Design the root fitting of a drone's folding arm. It joins a carbon tube to a hinge block. Origin at the centre of the face that meets the block; x outward along the arm, z along the fold axis, mm.

- Tube: 30 outside, on the x axis, with four M3 threads in its liner at x = 38, 90° apart.
- Fold axis at (0, 24), between lugs 20.2 apart. The 5 mm pin runs in two bushes, 7 outside, with flanges 1 thick.
- The fold ends at 90°, against the block's side face at y = 17.
- An M5 bolt along x at y = −30 swings in from the side. Its knob has a 9.8 spigot and clamps with 700 N; a ball plunger 4 x 9 clicks under the knob, 8 from the bolt.
- Leads pass in a 22 way; an O-ring, 29.4 across, seals on the face.
- Lift of 64 N at x = 390.
- 300 a year, outdoors.

The tube, the hinge and the lock all need accurate faces on one piece, so it is milled from 7075-T6 in four set-ups.

A flange 34 x 36 and 10 thick covers the O-ring and bears on the block. From it a 34 mm collar runs out to x = 48. Its socket is 30.1 across and 45 deep, one and a half tube diameters, which leaves a thin even film of glue; four screws back it up. At their holes the moment is 64 × 352 = 22.5 N m, about 17 MPa even if the collar carried it alone.

The ear is 18 thick, so with both bush flanges it makes 20 in the 20.2 gap. A heel on it lands flat on the block's side at 90°.

The lock side is a fork with a 5.3 slot, open at the tip for the bolt. A counterbore 10 across and 2.5 deep takes the knob's spigot, so the bolt can't slip out until the knob is well back.

The part in CadQuery (millimetres):

```python
"""Rear knuckle."""

import math
import cadquery as cq

LEAD_IN, CUTTER_CORNER = 0.4, 3.1
REAR_FOLD = 90
TUBE_HOLE = 3.2
BLOCK_HALF = 17
BLOCK_TOP = 18
CABLE_BORE = 22
CABLE_MOUTH = 1.5
PIVOT = 24
EAR_R = 6
EAR_HALF = 9
HEEL = 6
CHIN = (3, PIVOT - EAR_R)  # lugs and ear leave the parting face square to it, for the cutter
BUSH_D = 7
LOCK = -30
LOCK_END = -36
LOCK_HALF = 9
FORK_SLOT = 5.3
FORK_SEAT = (10, 2.5)
PLUNGER = (4, 9)
PLUNGER_HOLE = 4.05
CLICK_CIRCLE = 16
FLANGE_T, COLLAR_D, COLLAR_END, SOCKET_D, SOCKET_DEPTH, COLLAR_SCREW = 10, 34, 48, 30.1, 45, 38


def polar(radius, angle, centre=(0, 0)):
    return (centre[0] + radius * math.cos(math.radians(angle)), centre[1] + radius * math.sin(math.radians(angle)))


def tangent(point, radius, side):
    """Where a line from point touches the circle of that radius round the hinge pin."""
    u, v = point[0], point[1] - PIVOT
    return polar(radius, math.degrees(math.atan2(v, u) + side * math.acos(radius / math.hypot(u, v))), (0, PIVOT))


fold = REAR_FOLD

# the heel's flat lands on the block's side at the end of the fold
heel, toe = (polar(along, 180 - fold, polar(PIVOT - BLOCK_HALF, 270 - fold, (0, PIVOT))) for along in (HEEL, HEEL - 1.5))
chin, neck = (-CHIN[0], CHIN[1]), (FLANGE_T - 3, BLOCK_HALF)

block = (
    cq.Workplane("YZ")
    .rect(2 * BLOCK_HALF, 2 * BLOCK_TOP)
    .extrude(FLANGE_T)
    .edges("|X")
    .fillet(3)
)
collar = cq.Workplane("YZ").circle(COLLAR_D / 2).extrude(COLLAR_END)

ear = (
    cq.Workplane("XY", origin=(0, 0, -EAR_HALF))
    .moveTo(0, BLOCK_HALF - 1)
    .lineTo(FLANGE_T, BLOCK_HALF - 1)
    .lineTo(FLANGE_T, BLOCK_HALF)
    .lineTo(*neck)
    .lineTo(*tangent(neck, EAR_R, 1))
    .tangentArcPoint(tangent(heel, EAR_R, -1), relative=False)
    .lineTo(*heel)
    .lineTo(*toe)
    .lineTo(*tangent(toe, EAR_R, 1))
    .tangentArcPoint(tangent(chin, EAR_R, -1), relative=False)
    .lineTo(*chin)
    .lineTo(0, chin[1])
    .close()
    .moveTo(0, PIVOT)
    .circle(BUSH_D / 2)
    .extrude(2 * EAR_HALF)
    .edges(cq.selectors.NearestToPointSelector((*neck, 0)))
    .fillet(CUTTER_CORNER)
)

# the fork, which the lock knob draws against the block
lug = (
    cq.Workplane("YZ")
    .center((LOCK_END - BLOCK_HALF) / 2, 0)
    .rect(-LOCK_END - BLOCK_HALF, 2 * LOCK_HALF)
    .extrude(FLANGE_T)
    .edges("|X and <Y")
    .fillet(3)
)
# a slot that is open at the lock lug's tip
lock_slot = (
    cq.Workplane("YZ")
    .center((LOCK_END + LOCK) / 2, 0)
    .slot2D(LOCK - LOCK_END + FORK_SLOT, FORK_SLOT)
    .extrude(FLANGE_T)
)

knuckle = (
    block.union(collar)
    .union(ear)
    .union(lug)
    .cut(lock_slot)
    .copyWorkplane(cq.Workplane("YZ", origin=(FLANGE_T, 0, 0)))
    .pushPoints([(LOCK, 0)])
    .hole(*FORK_SEAT)
    .pushPoints([(LOCK + CLICK_CIRCLE / 2, 0)])
    .hole(PLUNGER_HOLE, PLUNGER[1])
    .copyWorkplane(cq.Workplane("YZ", origin=(COLLAR_END, 0, 0)))
    .pushPoints([(0, 0)])
    .cboreHole(CABLE_BORE, SOCKET_D, SOCKET_DEPTH)
)
knuckle = knuckle.faces(">X").edges(cq.selectors.RadiusNthSelector(0)).chamfer(LEAD_IN)

# rounds the cable way's edge
knuckle = knuckle.edges(cq.selectors.NearestToPointSelector((0, 0, 0))).fillet(CABLE_MOUTH)

# collar screws, one pair across each way
for plane in ("XY", "XZ"):
    screws = cq.Workplane(plane, origin=(COLLAR_SCREW, 0, 0)).circle(TUBE_HOLE / 2).extrude(COLLAR_D, both=True)
    knuckle = knuckle.cut(screws)

result = knuckle
```
